Two identical discs, fixed face to face, make a small gear that spins freely on a pin. It idles against a toy car's driving gear or, swung underneath, becomes the wheel that carries the front of the car.

Datum: gear centre.
- Pin 2 mm across, steel, not greased.
- Driving gear: 28 teeth, module 1.35, 20° pressure angle, nominal centre distance 35.1 mm, 0.2 mm backlash. This gear is pressed in until both flanks touch.
- Washer 12 mm across, running 0.2 mm off the outer face.
- The kit's short tapping screw is available: 2.3 mm thread, 4.5 mm long, flange 5.2 mm across, head 1.4 mm high.
- Floor load 2 N per gear, at 117 rpm.
- A child puts the discs together, either way round.

80,000 discs a year.

With 28 teeth on the driver, the centre distance leaves 2 × 35.1/1.35 − 28 = 24 here. That is an even number, so the discs line up even when one is turned half round. Over the tips it measures 35.1 mm.

Each disc is laser cut from 2.5 mm plywood and painted red. Two make 5 mm, which hides the point of the 4.5 mm screw. The roots are 1.4 modules deep, so the teeth seat on their flanks before the tips touch bottom.

The washer decides where the screws go. Their heads stand 1.4 mm proud and would strike it if they sat too near the centre. At 9 mm radius the flange's inner edge is at 6.4 mm, which clears the washer's 6 mm radius by 0.4 mm. The 1.8 mm pilots make the screws bite in both discs and hold the teeth in line. The 2.25 mm centre hole turns directly on the pin.

The model, in CadQuery:

```python
"""Small gear ply."""

from math import cos, degrees, pi, radians, sin
import cadquery as cq

PLY = 2.5
RUN_HOLE = 2.25  # a rod turns in it
SCREW_PILOT = 1.8
MODULE, PRESSURE_ANGLE, BACKLASH, DEDENDUM = 1.35, 20, 0.2, 1.4
SMALL_TEETH = 24
SMALL_SCREW_R = 9


def polar(r, angle):
    return r * cos(radians(angle)), r * sin(radians(angle))


def turn(p, angle):
    c, s = polar(1, angle)
    return cq.Vector(p.x * c - p.y * s, p.x * s + p.y * c)


def gear_outline(teeth):
    """Teeth with round tips and roots, one on +x; each flank is the involute's arc at the pitch circle."""
    pitch_r, step = MODULE * teeth / 2, 360 / teeth
    base_r, flank_r = polar(pitch_r, PRESSURE_ANGLE)
    half_tooth = degrees((pi * MODULE - BACKLASH) / (4 * pitch_r))
    centre = cq.Vector(*polar(base_r, half_tooth - PRESSURE_ANGLE))
    tip, root = cq.Vector(pitch_r + MODULE, 0), cq.Vector(*polar(pitch_r - DEDENDUM * MODULE, step / 2))

    def flank_end(crest):
        """Where the round through a tip or a root runs into the flank."""
        out, span = crest.normalized(), centre - crest
        radius = (span.Length**2 - flank_r**2) / (2 * (flank_r + span.dot(out)))
        return centre + (crest + out * radius - centre).normalized() * flank_r

    fall = [flank_end(tip), cq.Vector(*polar(pitch_r, half_tooth)), flank_end(root)]
    rise = [turn(cq.Vector(p.x, -p.y), step) for p in fall[::-1]]
    arcs = [fall[1:], (root, rise[0]), rise[1:], (turn(tip, step), turn(fall[0], step))]
    outline = cq.Workplane("XY").moveTo(fall[0].x, fall[0].y)
    for k in range(teeth):
        for middle, end in arcs:
            outline = outline.threePointArc(turn(middle, k * step), turn(end, k * step))
    return outline.close()


result = (
    gear_outline(SMALL_TEETH)
    .extrude(PLY)
    .faces(">Z")
    .workplane(origin=(0, 0, 0))
    .hole(RUN_HOLE)
    .polarArray(SMALL_SCREW_R, 0, 360, 2)
    .hole(SCREW_PILOT)
)
```
